- Lies between the thin steel cup of a strain wave gear and the tool flange of a robot's wrist, and passes the clamping force on to a bearing ring.
- Cup: boss 27.2 mm across; beyond it the cup's floor flexes at every turn and must stay free.
- Bearing: inner ring, 25 mm bore, about 32 mm across its shoulder. Its face lies 2.1 mm from the boss and stands 0.03 mm proud of the flange's end; a shim behind the ring, chosen for each ring's width and the length of the flange's journal, sets this.
- Flange: an 11 mm spigot centres this part. Six M4 screws and, midway between some of them, three 3 mm pins pass through on a 19 mm circle.
- Peak torque 33 N m, both ways.
- One in each robot, 300 a year; runs in grease.

The part does two jobs in 2.1 mm: it carries torque from cup to flange and pinches the bearing's inner ring. Both need flat, parallel faces, so it is turned from C45 and ground.

At 29 mm across it overlaps the ring's 25 mm bore by 2 mm all round, enough to clamp it. On the cup's side the first 0.6 mm is only 27.2 mm wide, like the boss. That step keeps the larger rim off the flexing floor.

The six screws have 4.5 mm clearance holes, so friction carries the torque. The three pins back it up in holes of 3.03 mm: close enough to share the load, loose enough to slide over all three at once. Between a pin's hole and a screw's 1.15 mm of steel remains, which is why I don't use thicker pins.

A chamfer at the bore clears the corner where the flange's spigot begins.

The part in CadQuery (millimetres):

```python
"""Clamp washer."""

import cadquery as cq

LEAD = 0.5  # lead-in chamfer of seats and spigots
BORED_PLAY = 0.03
DRIVE_PIN = (3, 12)
CLEAR = {2.5: 2.9, 3: 3.4, 4: 4.5, 5: 5.5, 6: 6.6, 8: 9, 10: 11, 12: 13.5}
CUP_DEPTH, CUP_BOSS, CUP_BORE = 21.4, 27.2, 11
CUP_OUT_PCD, CUP_OUT_SCREW = 19, 4
CUP_Z = 14.5
ROLLER_Z = 38
WASHER_D, WASHER_STEP = 29, 0.6


def fit(d):
    """A pin's hole, reamed wider than the pin by the play; H7 would be too tight to slide over three."""
    return d + BORED_PLAY


WASHER_T = ROLLER_Z - CUP_Z - CUP_DEPTH

result = (
    cq.Workplane("XY")
    .circle(CUP_BOSS / 2)
    .extrude(WASHER_STEP)  # the step leaves the cup's floor free to flex
    .faces(">Z")
    .workplane()
    .circle(WASHER_D / 2)
    .extrude(WASHER_T - WASHER_STEP)
    .faces(">Z")
    .workplane()
    .hole(CUP_BORE)
    .faces(">Z")
    .edges(cq.selectors.RadiusNthSelector(0))
    .chamfer(LEAD)
    .faces(">Z")
    .workplane(origin=(0, 0, 0))
    .polarArray(CUP_OUT_PCD / 2, 0, 360, 6)
    .hole(CLEAR[CUP_OUT_SCREW])
    .faces(">Z")
    .workplane(origin=(0, 0, 0))
    .polarArray(CUP_OUT_PCD / 2, -30, 360, 3)
    .hole(fit(DRIVE_PIN[0]))  # reamed to slide over all three pins, which the flange holds
)
```
